Two upright posts carry the three trays of a restaurant robot, and 4,000 are needed a year. With x outward from the robot's mid-plane, y along it and z from the floor, the foot bolts to a steel face at x = 189 with M6 threads at y = ±27, z = 190 and 208; a cable enters at z = 199 and leaves through the top. Tray brackets take M5 screws at y = ±24, on a face at x = 189 for z = 278 and at x = 204 for z = 486 and 717. An arch rests on top at z = 994, with M4 screws at x = 199, y = ±24. Plastic covers, 80 wide from z = 258 up, close the outside, their inner faces at about x = 237 at the foot, 209 from z = 255 to 369, 223.5 from 395 to 888 and 208.5 from 914 up, with slopes between; 2.9 mm screws hold them from inside at y = ±24, z = 260, 296, 335, 550, 790 and 965. A tyre below rises to z = 172. The worst load is 80 N sideways at z = 1,004.

The tray faces lie 15 mm apart in x, so the post has to step out and back, which a straight extrusion can't do. At 4,000 a year a pressure die casting in A380 pays for its tool and brings bosses, pads and ribs with it.

The section is a channel open toward the covers: a 4 mm web, flanges of 3.5 to 4 mm and 19.5 mm of depth, with the cable inside. At the foot the flanges are deeper, as they follow the cover. Just above it the shove gives 80 N x 750 mm = 60 N·m, over a section modulus of about 750 mm³, or 80 MPa. A380 yields near 160.

The M5 threads get bosses 10 mm long, twice the screw's diameter. Pads for the cover screws are sunk 2.6 mm from inside, so the heads lie below the face. The holes at z = 335, 790 and 965 are slots with 3 mm of float, because a long plastic cover grows more than aluminium. The foot ends at z = 181, 9 mm above the risen tyre.

The part in CadQuery (millimetres):

```python
"""Post."""

import math
import cadquery as cq

POST_X, POST_STEP, POST_T, POST_W = 211, 15, 22, 80
POST_FOOT_Z, POST_TOP_Z = 181, 994
COVER_T = 2.5
POST_WEB, POST_FLANGE, POST_END = 4, 3.5, 6.5
POST_LINE = [(POST_X, POST_FOOT_Z, 0), (POST_X, 369, 13), (POST_X + POST_STEP, 395, 35), (POST_X + POST_STEP, 888, 35), (POST_X, 914, 13), (POST_X, POST_TOP_Z, 0)]
FOOT_COVER_Z = 308
FOOT_LINE = [(240.7, 166, 0), (237.3, 230.6, 27), (211.9, 256, 20), (211.9, FOOT_COVER_Z + 2, 0)]
POST_BOLT_Y, POST_BOLT_Z = 27, (190, 208)
POST_BOSS_Y = 24
FOOT_SCREW_Z, COVER_FIXED_Z, COVER_SLOT_Z, COVER_FLOAT = (260, 296), (550,), (335, 790, 965), 3  # the long cover grows and shrinks in slots
ARCH_SCREW_X = 199
TRAY_Z = (299, 507, 738)
TRAY_T = 3
BRACKET_SCREW = 18
TOP_DECK_X = POST_X - POST_T
TRUNK_Z = 199  # where the cables enter the posts
CLEAR = {3: 3.4, 4: 4.5, 5: 5.5, 6: 6.6}
SIDES = (1, -1)


def slope(degrees):
    return math.tan(math.radians(degrees))


def outline(corners):
    """A polygon through (x, z, radius), each corner after the first rounded by its radius."""
    sketch = cq.Workplane("XZ").moveTo(*corners[0][:2])
    for before, (x, y, radius), after in zip(corners, corners[1:], corners[2:] + corners[:1]):
        if radius > 0:
            corner = cq.Vector(x, y)
            back = (cq.Vector(*before[:2]) - corner).normalized()
            ahead = (cq.Vector(*after[:2]) - corner).normalized()
            half = back.getAngle(ahead) / 2
            start = corner + back * (radius / math.tan(half))
            middle = corner + (back + ahead).normalized() * (radius / math.sin(half) - radius)
            end = corner + ahead * (radius / math.tan(half))
            sketch = sketch.lineTo(start.x, start.y).threePointArc((middle.x, middle.y), (end.x, end.y))
        else:
            sketch = sketch.lineTo(x, y)
    return sketch.close()


def beside(line, distance):
    """The line of (x, y, radius) moved to its left, with concentric corners."""
    heading = [math.atan2(b[1] - a[1], b[0] - a[0]) for a, b in zip(line, line[1:])]
    moved = []
    for (x, y, radius), before, after in zip(line, heading[:1] + heading, heading + heading[-1:]):
        turn = math.remainder(after - before, math.tau)
        reach, way = distance / math.cos(turn / 2), before + turn / 2
        moved.append((x - reach * math.sin(way), y + reach * math.cos(way), radius and radius - distance * math.copysign(1, turn)))
    return moved


def band(line, near, far):
    """The strip between two distances to the left of a line."""
    return outline(beside(line, near) + beside(line, far)[::-1])


def pegs(places, root_d, length, draft=0.6, way=(1, 0, 0)):
    """Drafted bosses or cored holes, from the places along the way."""
    tip = root_d / 2 - length * slope(draft)
    return cq.Workplane("XY").newObject(
        [cq.Solid.makeCone(root_d / 2, tip, length, cq.Vector(*place), cq.Vector(*way)) for place in places]
    )


def rib(plane, root, height, length, draft=1):
    """A drafted rib that stands along the plane's Y and runs along its Z, both ways."""
    tip = root / 2 - height * slope(draft)
    return (
        cq.Workplane(plane)
        .polyline([(root / 2, 0), (tip, height), (-tip, height), (-root / 2, 0)])
        .close()
        .extrude(length / 2, both=True)
    )


def post_face_x(z):
    """X of the inner face of a post."""
    return TOP_DECK_X + POST_STEP * (POST_LINE[2][1] < z < POST_LINE[3][1])


def post_line(low, high):
    return [(POST_X, low, 0), *POST_LINE[1:-1], (POST_X, high, 0)]


def post_wedge(inset, draft, low, high):
    """The drafted flanks and ends of a post, which narrow toward its web."""
    rim = POST_X + POST_STEP - COVER_T
    near, far = TOP_DECK_X - 10, rim + 30

    def size(x):
        return POST_W - 2 * inset + 2 * (x - rim) * slope(draft), high - low + 2 * (x - TOP_DECK_X) * slope(draft)

    return (
        cq.Workplane("YZ", origin=(near, 0, (low + high) / 2))
        .rect(*size(near))
        .workplane(offset=far - near)
        .rect(*size(far))
        .loft(ruled=True)
    )


def post_flare(past):
    """The foot of the post's flanks, which follows the foot cover."""
    flare = beside(FOOT_LINE, COVER_T + 1 - past)
    return outline([*flare[:2], (*flare[2][:2], 0), (POST_X - 10, flare[2][1], 0), (POST_X - 10, flare[0][1], 0)])


def post_body(web, past, inset, draft, low, high):
    """The post from `web` behind its inner face to `past` beyond its rim."""
    return (
        band(post_line(low - 10, high + 10), COVER_T - past, POST_T - web)
        .extrude(POST_W, both=True)
        .union(post_flare(past).extrude(POST_W, both=True))
        .intersect(post_wedge(inset, draft, low, high))
    )


def post_places(heights):
    """Pairs of places on the post's web."""
    return [(post_face_x(z), s * POST_BOSS_Y, z) for z in heights for s in SIDES]


BRACKET_SCREW_Z = [z - TRAY_T - BRACKET_SCREW for z in TRAY_Z]
POST_RIB_Z = (430, 590, 660, 850)
POST_PAD, POST_BOSS, POST_SINK = 6.5, 10, 2.6


def post_cable_ways():
    """Notches in the foot of the web and in the top wall"""
    ways = cq.Workplane("XY")
    for x, z, size in ((TOP_DECK_X, TRUNK_Z - 10, (35, 56)), (TOP_DECK_X + POST_WEB, POST_TOP_Z, (26, 30))):
        notch = cq.Sketch().rect(*size).vertices().fillet(6)
        ways.add(cq.Workplane("YZ", origin=(x, 0, z)).placeSketch(notch).extrude(POST_T, taper=-3))
    return ways


def post_top_pins():
    return pegs([(ARCH_SCREW_X, s * POST_BOSS_Y, POST_TOP_Z) for s in SIDES], 2.9, POST_END - 2, 2, (0, 0, -1))


def cover_slots(width, depth, draft=0):
    slots = cq.Workplane("XY")
    for place in post_places(COVER_SLOT_Z):
        slots.add(cq.Workplane("YZ", origin=place).slot2D(COVER_FLOAT + width, width, 90).extrude(depth, taper=draft))
    return slots


def web_holes(heights, y, d):
    """Pairs of straight holes through the web and its bosses."""
    return (
        cq.Workplane("YZ", origin=(TOP_DECK_X, 0, 0))
        .pushPoints([(s * y, z) for z in heights for s in SIDES])
        .circle(d / 2)
        .extrude(POST_STEP + POST_BOSS)
    )


def post_casting():
    """A channel that is open toward its cover, as cast."""
    room = (
        post_body(POST_WEB, 2, POST_FLANGE, 2.5, POST_FOOT_Z - 3, POST_TOP_Z - POST_END)
        .faces()
        .filter(lambda f: f.normalAt().x < -0.5)
        .edges()
        .filter(lambda e: abs(e.Center().y) > POST_BOSS_Y)
        .fillet(1)
    )
    above = cq.Workplane("XY", origin=(POST_X, 0, POST_TOP_Z)).box(100, 100, 10, centered=(True, True, False))
    post = post_body(0, 0, 0, 1.5, POST_FOOT_Z, POST_TOP_Z + 1).cut(above).cut(room).cut(post_top_pins())
    for z in POST_RIB_Z:
        plane = cq.Plane((post_face_x(z) + POST_WEB - 1, 0, z), (0, 0, 1), (0, 1, 0))
        post = post.union(rib(plane, 3.4, 5, POST_W - 6, 4))
    brackets = post_places(BRACKET_SCREW_Z)
    screws = post_places(FOOT_SCREW_Z + COVER_FIXED_Z)
    return (
        post.union(pegs(brackets, 11.5, POST_BOSS, 3))
        .cut(pegs(brackets, 3.2, POST_BOSS, -2))
        .union(pegs(screws, 12.5, POST_PAD, 4))
        .union(cover_slots(12.5, POST_PAD, 4))
        .cut(pegs(screws, 6.8, POST_SINK, 5))
        .cut(cover_slots(6.8, POST_SINK, 5))
        .cut(post_cable_ways())
    )


arch_holes = (
    cq.Workplane("XY", origin=(0, 0, POST_TOP_Z))
    .pushPoints([(ARCH_SCREW_X, s * POST_BOSS_Y) for s in SIDES])
    .circle(2)
    .extrude(-(POST_END + 1))
)

post = (
    post_casting()
    .cut(web_holes(BRACKET_SCREW_Z, POST_BOSS_Y, 5))  # M5
    .cut(web_holes(FOOT_SCREW_Z + COVER_FIXED_Z, POST_BOSS_Y, CLEAR[3]))
    .cut(cover_slots(CLEAR[3], POST_PAD))
    .cut(web_holes(POST_BOLT_Z, POST_BOLT_Y, CLEAR[6]))
    .cut(arch_holes)  # M4
)

result = post
```
